Needed: 50,000 a year of the ring that holds a taped 200 mm wafer through dicing and shipping.

- Datum: ring centre, on the taped underside; X points to the notched flat.
- Handling equipment: four flats, 276 mm across; outside diameter 296 to 298; bore 250 to 252.
- Locating notches, to sharp corners: a 60° vee with its root at X 123, Y -60.4; and a step with its corner at X 123, Y 63.5, one flank sloping outwards at 30° towards the middle, the other parallel to the flat.
- Shipping box: supports the underside outside a diameter of 257, except for 38 mm gaps on the diagonals. Four sprung pads press there, between diameters 262 and 286, with 3 N each. Unloaded, they stop 2.2 mm above the support, and should be lifted 0.4 mm by the ring and its 0.1 mm tape.
- Tape and wafer: 0.6 N. The underside must be flat within 0.3 mm, and no edge may cut the tape.
- Saw water, washing, -20 to 55 °C; static-draining.

The pads' height plus their lift, less the tape, sets the thickness: 2.2 + 0.4 - 0.1 = 2.5 mm. At that thickness a glass-filled plastic is stiff enough. Across a 38 mm gap the 23 mm wide ring, at 14 GPa, bends less than 0.01 mm under 3 N.

PPS-GF40 in a static-draining grade stands saw water and washing. Injection moulding gives the outline and both notches in one shot. Four equal spokes from a central sprue feed the bore evenly, which helps flatness, and are routed off flush. Flatness still has to be measured on mouldings.

Bore 251 and outside 297 sit inside the permitted ranges. The ring is narrowest, about 12.5 mm, at the flats and behind the vee. Notch corners have 1 mm radii to ease stress, and both faces have 0.6 mm edge radii, which spare the tape. The sides draft by 1° from the taped face. A shallow 14 mm dimple lies in the top face, away from the tape.

CAD program (build123d, mm):

```python
"""Frame."""

import math
from build123d import *

FRAME_BORE, FRAME_D, FRAME_FLATS, FRAME_T = 251, 297, 276, 2.5
VEE_AT, STEP_AT, NOTCH_ROOT, NOTCH_FLANK, NOTCH_R = 60.4, 63.5, 123, 30, 1
DIMPLE_D, DIMPLE_ANGLE = 14, 57
DIMPLE_DEPTH, DIMPLE_EDGE_R, DIMPLE_ROOT_R, FRAME_DRAFT, FRAME_EDGE_R = 0.4, 0.2, 0.5, 1, 0.6
RING_MID = (FRAME_BORE + FRAME_D) / 4
STEP_DRAFT = 30


def tan(degrees):
    return math.tan(math.radians(degrees))


def drafted(outline, z, height, angle):
    """The outline drawn up or down from the level z, narrowing by the angle."""
    with BuildPart() as form:
        extrude(Pos(0, 0, z) * outline.sketch, height, dir=(0, 0, 1))
    start = Plane((0, 0, z), z_dir=(0, 0, height))
    return [s.draft(s.faces().filter_by(Plane.XY, reverse=True), start, angle) for s in form.solids()]


def level(edges, z):
    """The edges that lie on the level z."""
    return edges.filter_by_position(Axis.Z, z - 0.001, z + 0.001)


def emboss(body, outline, z, height, angle, blend, far_blend=None):
    """Raises or sinks a drafted form on the level z, and blends both edges of its wall."""
    add(drafted(outline, z, height, angle), mode=Mode.ADD if height > 0 else Mode.SUBTRACT)
    edges = body.edges(Select.LAST)
    far = level(edges, z + height)
    fillet(edges - far, blend)
    fillet(far, far_blend or blend)


depth = FRAME_D / 2 - NOTCH_ROOT
spread = depth * tan(NOTCH_FLANK)
with BuildPart() as frame:
    with BuildSketch(mode=Mode.PRIVATE) as ring:
        Circle(FRAME_D / 2)
        Rectangle(FRAME_FLATS, FRAME_FLATS, mode=Mode.INTERSECT)
        with Locations((NOTCH_ROOT, -VEE_AT)):
            Polygon((0, 0), (depth, -spread), (depth, spread), align=None, mode=Mode.SUBTRACT)
        with Locations((NOTCH_ROOT, STEP_AT)):
            Polygon((0, 0), (depth, -spread), (depth, depth), (0, depth), align=None, mode=Mode.SUBTRACT)
        fillet(ring.vertices(), NOTCH_R)
        Circle(FRAME_BORE / 2, mode=Mode.SUBTRACT)
    add(drafted(ring, 0, FRAME_T, FRAME_DRAFT))
    fillet(frame.faces().filter_by(Plane.XY).edges(), FRAME_EDGE_R)
    with BuildSketch(mode=Mode.PRIVATE) as dimple:
        with PolarLocations(RING_MID, 1, DIMPLE_ANGLE):
            Circle(DIMPLE_D / 2)
    emboss(frame, dimple, FRAME_T, -DIMPLE_DEPTH, STEP_DRAFT, DIMPLE_EDGE_R, DIMPLE_ROOT_R)

result = frame.part
```
